People on the ground must spot the hook of a cargo drone as it comes down to them on its line. A flag hangs from the hook for this.

- It hangs from a brass eyelet: neck 6.4 mm, flanges 11 mm across, made to grip 2 mm of material.
- It should stand out against soil, crops and sky, and show at least 80 mm below the eyelet.
- It flutters in the rotors' wash, gets wet, and drags on the ground at landing.
- It must be harmless if it touches a hand or face.
- 20,000 a year, and cheap enough to replace when torn.

A soft strip does this best: it moves in the wash, which draws the eye, and it hurts no one. I use red fabric 2 mm thick, because that is what the eyelet grips.

The strip is 28 mm wide and 110 mm long. Its 6.4 mm hole fits the eyelet's neck and lies 6 mm from the top edge, so the 11 mm flange stays just inside the cloth. 104 mm hangs below the hole's centre. Corners are rounded to 3 mm, since square ones fray first.

Outline and hole are cut in one stroke on a steel-rule die. There is no hem or sewing to pay for when it is replaced. The fabric must therefore be one that doesn't unravel: polyester needle felt, which is soft and doesn't rot when wet. A woven cloth with raw edges would soon fray in the wash, and with only 2.8 mm of it above the hole, it would let go of the eyelet.

The model, in CadQuery:

```python
"""Streamer."""

import cadquery as cq

STREAMER_W = 28
STREAMER_L = 110
STREAMER_T = 2
EYELET_D = 5.6


streamer = (
    cq.Workplane("XY")
    .center(0, 6 - STREAMER_L / 2)
    .rect(STREAMER_W, STREAMER_L)
    .extrude(STREAMER_T)
    .edges("|Z")
    .fillet(3)
    .faces(">Z")
    .workplane(origin=(0, 0, 0))
    .hole(EYELET_D + 0.8)
)

result = streamer
```
